Piston ring pliers hold each end of a split ring in a pocket while the jaws part. This part makes one pocket with the jaw as its floor. Datum: rivet axis on the jaw's face; x toward the handle, y toward the jaw's outer edge, z up, in mm.

- Jaw: 2.66 thick, inner edge y = −8, outer edge y = 7.8, chamfered 0.8 from x = −5.8 to 8. It ends on the line (−12.5, −8) to (−16.1, 7.8).
- One 4 mm rivet with a 7 mm head; the part must not swivel on it.
- Nothing may pass the inner edge, where the opposite jaw closes, or the jaw's end.
- Rings 1.2 to 6.35 thick and up to 4.2 wide enter from the outer side and must sit without tilting. The thickest must stop at y = −1.5 or less.
- Ring load: 108 N toward −y at x = −13.5. Hard ring ends slide on the part.
- Damp, oily use; low cost; 50,000 a year.

One pocket for all thicknesses means a wedge. The roof climbs at 55° from the jaw's inner edge and levels off near 8.8 mm, so a 6.35 mm ring stops at y = −2.5. The ramp is skewed 8° to draw the ring toward the back wall, which leans at 80° so that it can be pressed.

I blank the part from 1.9 mm DC01, form it in one stroke and trim it. Case-hardening then resists the sliding ring ends, and zinc the damp.

The ring tries to swing the nose inward. A 3 mm deep flange on the outer edge stops it, taking 108 × 13.5 / 5.3 = 275 N at its front end. A relief notch separates the flange's bend from the wall's.

The ramp also turns the ring load into 108 / tan 55° = 76 N of lift, and up to 30% more from the thickest ring, which touches where the roof begins to level. Beside the notch, where the base is 14.4 mm wide, 76 N gives 76 × 7.7 / 8.7 = 67 MPa in bending. The notch raises it locally, so this is the place to test.

The model, in CadQuery:

```python
"""Right tip."""

from math import radians, tan
import cadquery as cq

JAW_IN, JAW_OUT, JAW_END, JAW_SLANT, JAW_CORNER_R = 14, 29.8, -64.5, 13, 1.5
TIP_RIVET_AT = (-52, 22)
TIP_HOLE = 4.1
TIP_T, TIP_R = 1.9, 0.95  # 14 gauge strip, formed soft and case-hardened
TIP_BACK, TIP_FRONT, TIP_INSET, TIP_CORNER_R = 7.8, -5.8, 0.3, 1
TRIM_STEP, NOSE_STEP_Y = 0.3, 5  # small steps in the back and the nose, where the trimming punches meet
FLANGE_H = 3  # the flange lies on the jaw's outer edge and stops the tip swivelling
RELIEF_L, RELIEF_R = 2, 0.5  # a notch frees the flange's bend from the wall's
WALL_ANGLE, POCKET_R = 80, 2
RAMP_ANGLE, RAMP_UNDERCUT, ROOF_ANGLE, ARCH_H, ARCH_R = 55, 8, 2, 8.5, 7


def slope(angle):
    return tan(radians(angle))


def rounded_outline(corners):
    """A sketch through corners given as x, y, radius."""
    points = [cq.Vector(x, y, 0) for x, y, _ in corners]
    outline = cq.Sketch().face(cq.Wire.makePolygon(points, close=True))
    for x, y, r in corners:
        if r:
            outline = outline.vertices(cq.selectors.NearestToPointSelector((x, y, 0))).fillet(r).reset()
    return outline


def jaw_end(y):
    return JAW_END - (y - JAW_IN) * slope(JAW_SLANT)


TIP_IN, TIP_OUT = JAW_IN + TIP_INSET - TIP_RIVET_AT[1], JAW_OUT - TIP_RIVET_AT[1]
NOSE_IN, NOSE_STEP, NOSE_OUT = (jaw_end(TIP_RIVET_AT[1] + y) - TIP_RIVET_AT[0] for y in (TIP_IN, NOSE_STEP_Y, TIP_OUT))
FLANGE_FRONT, FLANGE_OUT = TIP_FRONT + RELIEF_R, TIP_OUT + TIP_T
WALL_X = TIP_FRONT - (TIP_R + TIP_T) * slope(WALL_ANGLE / 2)
TIP_OUTLINE = [
    (NOSE_IN, TIP_IN, JAW_CORNER_R), (TIP_BACK - TRIM_STEP, TIP_IN, TIP_CORNER_R), (TIP_BACK - TRIM_STEP, 0, 0), (TIP_BACK, TRIM_STEP, 0),
    (TIP_BACK, FLANGE_OUT, 0), (FLANGE_FRONT, FLANGE_OUT, 0),
    (FLANGE_FRONT, TIP_OUT - TIP_R - RELIEF_R, RELIEF_R), (TIP_FRONT - RELIEF_L, TIP_OUT, TIP_CORNER_R),
    (NOSE_OUT + TRIM_STEP, TIP_OUT, TIP_CORNER_R), (NOSE_STEP + TRIM_STEP, NOSE_STEP_Y + TRIM_STEP, 0), (NOSE_STEP, NOSE_STEP_Y, 0),
]


def under_tip(rise, size=25):
    """All that lies under the tip's formed face, taken at a rise over its underside."""
    run, far = ARCH_H / slope(RAMP_ANGLE), 2 * size
    wall = cq.Plane(origin=(WALL_X, 0, 0), xDir=(0, 1, 0), normal=(slope(WALL_ANGLE), 0, 1))
    ramp = cq.Plane(origin=(WALL_X, TIP_IN, 0), xDir=(slope(RAMP_UNDERCUT), 1, 0), normal=(1, -slope(RAMP_UNDERCUT), 0))

    # Ramp and roof, closed at the back by the wall
    arch = (
        cq.Workplane(ramp)
        .workplane(offset=-far)
        .polyline([(-run, -ARCH_H), (run + far, -ARCH_H), (run + far, ARCH_H + far * slope(ROOF_ANGLE)), (run, ARCH_H)])
        .close()
    )
    if rise:
        arch = arch.offset2D(rise, "intersection")
    arch_corner = ramp.toWorldCoords((run, ARCH_H)).toTuple()
    form = (
        arch.extrude(2 * far)
        .edges(cq.selectors.NearestToPointSelector(arch_corner))
        .fillet(ARCH_R + rise)
        .intersect(cq.Workplane(wall).workplane(offset=rise).rect(4 * far, 4 * far).extrude(-4 * far))
        .edges("%ELLIPSE")
        .fillet(POCKET_R + rise)
    )

    # Base
    form = (
        form.union(cq.Workplane(origin=(0, 0, rise - size / 2)).box(far, far, size))
        .intersect(cq.Workplane().box(far, far, far))
        .edges(cq.selectors.NearestToPointSelector((WALL_X, size / 2, rise)))
        .fillet(TIP_R + TIP_T - rise)
    )

    # Flange
    outside = rounded_outline([(0, rise, 0), (TIP_OUT + rise, rise, TIP_R + rise), (TIP_OUT + rise, -size, 0),
                               (size, -size, 0), (size, size, 0), (0, size, 0)])
    return form.cut(cq.Workplane("YZ", origin=(TIP_FRONT, 0, 0)).placeSketch(outside).extrude(far))


result = (
    cq.Workplane(origin=(0, 0, -FLANGE_H))
    .placeSketch(rounded_outline(TIP_OUTLINE).circle(TIP_HOLE / 2, mode="s"))
    .extrude(2 * ARCH_H)
    .intersect(under_tip(TIP_T))
    .cut(under_tip(0))
)
```
